- Two of these, 87.7 mm apart, keep the tool plate of an air cylinder from turning. 10,000 a year.
- Datum: the rod's free end, z toward the plate.
- Plate: underside at z = 35, pilot 10 H7 and 2 mm deep; an M6 screw reaches 8.5 mm in and is tightened to 4 N m.
- Bush in the body: bore 10.00 mm, 10 mm long. It covers z = 17.3 to 27.3 when retracted, 7.3 to 17.3 when extended by 10 mm.
- Behind the free end: a hole at least 14 mm wide. A hollow screw, open by 8.5 mm, ends 3 mm away when retracted.
- The rod must be held against its screw, also in the finished cylinder, and its running surface may not be marked.
- Load: 5 N m on the plate, 57 N sideways per rod. Free turning: 0.2° in total at most.

Play decides the diameter. Ground to 9.95 mm, the rod has 0.05 mm in its bush; at 43.8 mm from the centre that is 0.065° in total, a third of the limit. The plate's end is ground to 9.99 mm instead, so that the pilot locates it closely. Both diameters are plunge ground at once.

Strength is no issue. Extended, 57 N acts 22.7 mm from the bush's middle: 1.3 N m, or about 15 MPa where the M6 hole weakens the rod. Stainless 303 is chosen because it machines well and needs no plating.

Spanner flats at the free end would be out of reach in the finished cylinder. Between bush and plate they would clear the running surface, but flats 8 mm across would leave only 1 mm of wall beside the M6 thread. So the free end has a 5 mm hexagon socket, 4 mm deep. In the finished cylinder a key reaches it through the hollow screw. The rod is 37 mm long, so 7.3 mm still stands behind the bush when extended. A 0.5 mm chamfer leads it in.

The model, in OpenSCAD:

```openscad
// Guide rod. The free end lies on z = 0. A key in its socket holds the rod against its screw; fitted, the key reaches it through the hollow screw behind it.

$fn = 96;
eps = 0.01;

EDGE = 0.3;  // broken edges
LEAD = 0.5;  // lead-in of the free end and of its socket
DRILL_POINT = 140;
PILOT = 2;  // depth to which the rod enters the plate
GUIDE_D = 10;
GUIDE_RUN = 0.05;
GUIDE_PILOT_PLAY = 0.01;  // the rod's upper end is ground to g6, and its H7 pilot in the plate locates it
// socket in its free end, for a 5 mm key
GUIDE_KEY_AF = 5 + 0.05;
GUIDE_KEY_DEPTH = 4;
GUIDE_KEY_CORE_D = 5.2;
GUIDE_KEY_DRILL_L = 6;
GUIDE_L = 37;
GUIDE_THREAD_D = 6;
GUIDE_THREAD_L = 11;
GUIDE_DRILL_L = 13.5;
TAP_DRILL = 5;

// Length of the point of a drill of diameter d.
function point_length(d) = d / 2 / tan(DRILL_POINT / 2);

// The room of a hole that runs down from z = 0, with a chamfered mouth, to a drill's point; drilled = [d, depth] goes on with a narrower drill.
module hole(d, depth, lead, drilled = undef) {
    r = d / 2;
    end = is_undef(drilled) ? [d, depth] : drilled;
    step = is_undef(drilled) ? [] : [[end[0] / 2, -depth], [end[0] / 2, -end[1]]];
    rotate_extrude()
        polygon(concat(
            [[0, eps], [r + lead, eps], [r + lead, 0], [r, -lead], [r, -depth]],
            step,
            [[0, -end[1] - point_length(end[0])]]
        ));
}

module blank() {
    r = (GUIDE_D - GUIDE_RUN) / 2;
    pilot = (GUIDE_D - GUIDE_PILOT_PLAY) / 2;
    rotate_extrude()
        polygon([
            [0, 0], [r - LEAD, 0], [r, LEAD], [r, GUIDE_L - PILOT],
            [pilot, GUIDE_L - PILOT], [pilot, GUIDE_L - EDGE],
            [pilot - EDGE, GUIDE_L], [0, GUIDE_L]
        ]);
}

difference() {
    blank();
    translate([0, 0, GUIDE_L])
        hole(GUIDE_THREAD_D, GUIDE_THREAD_L, EDGE, drilled = [TAP_DRILL, GUIDE_DRILL_L]);
    rotate([180, 0, 0])
        hole(GUIDE_KEY_CORE_D, GUIDE_KEY_DRILL_L, LEAD);
    translate([0, 0, -eps])
        cylinder(h = GUIDE_KEY_DEPTH + eps, r = GUIDE_KEY_AF / 2 / cos(30), $fn = 6);
}
```
